A solid state relay inside a small steel housing gives off 4 W. This part carries the relay and passes its heat into the housing's rear wall.

Take the midpoint between the wall's two mounting holes as datum.

- Wall: 1.2 mm painted steel, left bare at the seat. The 3.4 mm holes are 55 mm apart, level, and take M3 x 6 screws from outside.
- Relay: metal base 60 mm wide and 45 mm high, which needs a flat seat over its whole area. Its centre is 10 mm below the datum. M4 x 10 screws, 47.6 mm apart and level, pass through its 3 mm base.
- Free room on the wall: 40 mm above and 40 mm below the datum.
- Still air at up to 50 °C.
- 300 a year.

At 4 W fins are not needed, because the wall itself can give off the heat if it is spread first. Thin steel spreads it badly. An 8 mm aluminium bar carries 200 x 8 against 50 x 1.2, about 27 times as much sideways.

So the part is a 70 mm length sawn from 70 x 8 mm flat bar in 6063-T6, then drilled, tapped and tumbled. Stock bar gives two flat faces without milling. The square fits the 40 mm above and below, and carries the relay's base right to its edges.

Two M4 threads lie 10 mm below the middle for the relay, and two M3 threads lie on the middle line for the wall. The 10 mm offset keeps the two pairs apart, though they are only 3.7 mm apart sideways. The relay's screws enter 7 mm and the wall's 4.8 mm, so neither comes out of the far face.

The part in build123d (millimetres):

```python
"""Heat sink. The origin is the datum, on the wall's inner face: x points up the wall, y along it and z towards the relay."""

from build123d import *

UP = (Align.CENTER, Align.CENTER, Align.MIN)
SINK_PITCH = 55
SINK_W, SINK_L, SINK_BASE = 70, 70, 8
RELAY_DROP = 10  # its screws pass under the sink's
RELAY_PITCH = 47.6
SINK_TAPS = [*[(-RELAY_DROP, s * RELAY_PITCH / 2, 4) for s in (-1, 1)], *[(0, s * SINK_PITCH / 2, 3) for s in (-1, 1)]]

with BuildPart() as sink:
    Box(SINK_L, SINK_W, SINK_BASE, align=UP)
    for x, y, d in SINK_TAPS:
        with Locations((x, y)):
            Hole(d / 2)

result = sink.part
```
